**Background:** a vertical ball screw lifts a robot arm. A spring-applied brake must hold the screw if its drive belt fails. It hangs under the screw's bearing plate, and this part carries it there.

**Requirements**
- The bearing plate's underside is the datum. The bearing unit's barrel, Ø57 mm, stands 15 mm down from it, on the screw's axis.
- The brake is Ø96 mm, and its mounting face belongs 26 mm below the datum.
- Three M4 × 40 screws on an 86 mm circle pass up through the brake, which takes 5 mm of their length, into tapped holes in the bearing plate, 15 mm deep.
- Brake and screw must share an axis, since the brake's disc runs on the screw.
- Braking torque is 10 N·m.
- Dry cabinet, some grease. 300 a year.

A ring fills the 26 mm between plate and brake, and lets the same three screws clamp both. Of each M4 × 40 screw, 5 mm lies in the brake and 26 mm in the ring, which leaves 9 mm in the plate's thread.

The barrel centres the ring. The ring's bore is 57.1 mm, so it slides on with 0.1 mm of play and is guided over 15 mm. The outside is 96 mm, flush with the brake, and supports it all round its outer part, where the screws are. Nothing on the ring centres the brake, and the M4 screws leave it 0.25 mm of play to each side in 4.5 mm holes. So its rim is set flush with the ring's, with a straightedge at three places round it, before the screws are tightened.

The torque is small: 10 / (3 × 0.043) = 78 N at each screw. Aluminium 6061-T6 is ample and turns quickly. Both faces, the outside and the bore are turned, the last two in one clamping so that the rim runs true to the barrel. The three 4.5 mm holes are drilled through, and the ring is anodised. The four turned edges have a 0.5 mm chamfer, which helps it onto the barrel.

The part in CadQuery (millimetres):

```python
"""Brake mount. The brake's face is at z = 0, and the bearing plate's underside at z = 26."""

import cadquery as cq

CLEAR = {3: 3.4, 4: 4.5, 5: 5.5, 6: 6.6, 8: 9, 10: 11, 12: 13.5}
EASY = 0.1  # play on the diameter, between the ring's bore and the barrel
SUPPORT = dict(d=57, z=119, plate=15)  # FK20 bearing unit
LIFT_BRAKE = dict(brake=(96, 16), brake_pcd=86, screw=4, z=78)  # on the screw itself

# It sits on the bearing unit's barrel.
d, bore = LIFT_BRAKE["brake"][0], SUPPORT["d"] + EASY
h = SUPPORT["z"] - SUPPORT["plate"] - LIFT_BRAKE["z"]

result = (
    cq.Workplane("XY")
    .circle(d / 2)
    .circle(bore / 2)
    .extrude(h)
    .faces("|Z")
    .edges()
    .chamfer(0.5)
    .faces(">Z")
    .workplane(origin=(0, 0, h))
    .polarArray(LIFT_BRAKE["brake_pcd"] / 2, 60, 360, 3)
    .hole(CLEAR[LIFT_BRAKE["screw"]])
)
```
